Owners of this model plane balance it by sliding the battery. Please design the tray. In mm: x forward from the wing's trailing edge, y left from the centre.

It runs between two rails, inner faces at y ±34, 2 thick. Their slots are 2.4 high, from x 198 to 280 and 300 to 382. A fixed M4 screw at x 308, y -27 locks it. From fully forward, normal trim is 20 back; 70 is for payloads only and mustn't happen by accident.

Packs are 34 to 45 wide, up to 140 long, typically 185 g, and butt against a 2 thick upright plate whose rear face is at x 435.5, with tabs at y 4 to 12 on both sides. A 16 wide strap holds them at x 392. A 150 g payload rides behind a short pack. The nose leaves 38 of width at x 441. Manoeuvres reach 3 g. 6,000 a year.

The tray is a flat plate with nine openings, so it's laser-cut from 2 mm plywood.

It is 67.2 mm wide, 0.4 mm clear of each rail, and tapers to 32 mm at the nose. Two 12 mm tabs a side reach 1.6 mm into the rails; in 82 mm slots they allow exactly 70 mm of travel.

The lock screw runs in two slots in line, with a 3 mm bridge between them. The first gives the 20 mm of trim. To go further the owner has to take the screw out and put it into the second.

The strap's openings span y = 17 to 25 on each side, so the strap hugs both the narrowest and the widest pack. Two small slots take the upright plate's tabs, and three windows save weight.

At the strap's openings, half the pack hangs ahead: 2.7 N × 26 mm over 51 mm of width gives about 2 MPa.

CAD program (build123d, mm):

```python
"""Tray. The pack lies against the stop, and a payload is strapped behind it. A bridge across the thumb screw's slot ends the trim travel."""

from build123d import *

GLUE = 0.1  # bond line
PLAY = 0.2  # moulded and laser-cut fits
PLY = 2
RAIL_Y = 34
TRAY_X = (266, 441)
TRAY_NOSE = (404, 16)
TRAY_TRAVEL, TRIM_TRAVEL, TRIM_BRIDGE = 70, 20, 3  # past its trim travel the tray goes only with the thumb screw taken out, for a payload
TRAY_TABS = (268, 370)
TAB = 12
TRAY_WINDOWS = [(272, 292), (298, 328), (404, 424)]
TRAY_WINDOW_W = 24
STOP_X = 435.5
STOP_TABS = (4, 12)
THUMB_AT = (308, -27)
BATTERY = (105, 34, 25)
STRAP_X = 392
STRAP_W = 16
STRAP_SLOT = 8
THUMB_SCREW = (4, 40, 12, 9)
SIDES = (1, -1)  # left, right


def about(middle, size):
    return middle - size / 2, middle + size / 2


def wider(span, by):
    return span[0] - by, span[1] + by


def polygon(points, radius=0):
    with BuildSketch() as outline:
        Polygon(*points, align=None)
        if radius:
            fillet(outline.vertices(), radius)
    face = outline.face()
    return face if face.normal_at().Z > 0 else -face


def rectangle(u, v, radius=0):
    return polygon([(u[0], v[0]), (u[1], v[0]), (u[1], v[1]), (u[0], v[1])], radius)


def ply(outline, thickness=PLY):
    with BuildPart() as plate:
        extrude(outline, thickness, dir=(0, 0, 1))
    return plate.part


def stop_tabs():
    return [sorted(s * y for y in STOP_TABS) for s in SIDES]


half, (shoulder, nose), (x, y), width = RAIL_Y - 2 * PLAY, TRAY_NOSE, THUMB_AT, THUMB_SCREW[0] + 2 * PLAY
with BuildSketch() as tray:
    add(polygon([(TRAY_X[0], -half), (shoulder, -half), (TRAY_X[1], -nose), (TRAY_X[1], nose), (shoulder, half), (TRAY_X[0], half)], 2))
    for tab in TRAY_TABS:
        add(rectangle((tab, tab + TAB), about(0, 2 * (half + PLY))))
    for start, end in ((-0.5, TRIM_TRAVEL), (TRIM_TRAVEL + width + TRIM_BRIDGE, TRAY_TRAVEL + 0.5)):
        with Locations((x + (start + end) / 2, y)):
            SlotCenterToCenter(end - start, width, mode=Mode.SUBTRACT)
    with GridLocations(0, BATTERY[1] + STRAP_SLOT, 1, 2), Locations((STRAP_X, 0)):
        RectangleRounded(STRAP_W + 2, STRAP_SLOT, 1, mode=Mode.SUBTRACT)  # for the narrowest and the widest pack
    add([rectangle(span, about(0, TRAY_WINDOW_W), 4) for span in TRAY_WINDOWS], mode=Mode.SUBTRACT)
    add([rectangle(wider((STOP_X, STOP_X + PLY), GLUE), wider(span, GLUE)) for span in stop_tabs()], mode=Mode.SUBTRACT)

result = ply(tray.sketch)
```
